- Joins a drone's landing leg to two clamps on the arm above it.
- Datum: the leg's axis; x along the arm, y across it, in mm.
- Above: two clamps, each 8 thick in x and 58 long in y, centred at x = ±30. M3 through screws at (±30, ±25) draw them to this plate.
- Below: the leg's socket, 44 in diameter, with M3 threads at (±11, ±11).
- Worst landing: 195 N along y at the foot, 493 mm below the plate, together with 245 N up the leg.
- It must stay flat, or the leg works loose.
- Outdoor use. Fifteen are needed a year.

The sideways foot load decides this plate: 195 N × 0.493 m = 96 N m. It enters through the socket screws at y = ±11 and leaves through the clamp screws at y = ±25.

That makes 96 / 0.05 = 1.9 kN on each side: a pull on the screws of one, and pressure against the clamps on the other. Over the 14 mm between the two rows that bends the plate with 27 N m. At the socket holes 63 mm of width remain. In 4.76 mm plate that gives an average of 113 MPa, with more close to the holes. In 3 mm plate the average alone would be about 280 MPa, past the yield of 6061-T6.

The outline, 70 × 60 mm with 5 mm corners, covers both clamps with 1 mm to spare on each side. A flat profile like this is laser cut. All eight holes are 3.4 mm, narrower than the plate is thick, and are drilled.

CAD program (CadQuery, mm):

```python
"""Lower leg plate."""

import cadquery as cq

CLEAR = {3: 3.4, 4: 4.5, 5: 5.5, 6: 6.6}
CLAMP_W = 58
LEG_CLAMP_T = 8
LEG_SCREW_X = 30
LEG_SCREW_Y = 25
SOCKET_PITCH = 22
LEG_PLATE_T = 4.76


def corners(w, h):
    return [(x * w / 2, y * h / 2) for x, y in ((1, 1), (-1, 1), (-1, -1), (1, -1))]


LEG_SCREWS = corners(2 * LEG_SCREW_X, 2 * LEG_SCREW_Y)
SOCKET_HOLES = corners(SOCKET_PITCH, SOCKET_PITCH)

plate = (
    cq.Workplane("XY")
    .box(
        2 * LEG_SCREW_X + LEG_CLAMP_T + 2,
        CLAMP_W + 2,
        LEG_PLATE_T,
        centered=(True, True, False),
    )
    .edges("|Z")
    .fillet(5)
    .faces(">Z")
    .workplane(origin=(0, 0, LEG_PLATE_T))
    .pushPoints(LEG_SCREWS + SOCKET_HOLES)
    .hole(CLEAR[3])
)

result = plate
```
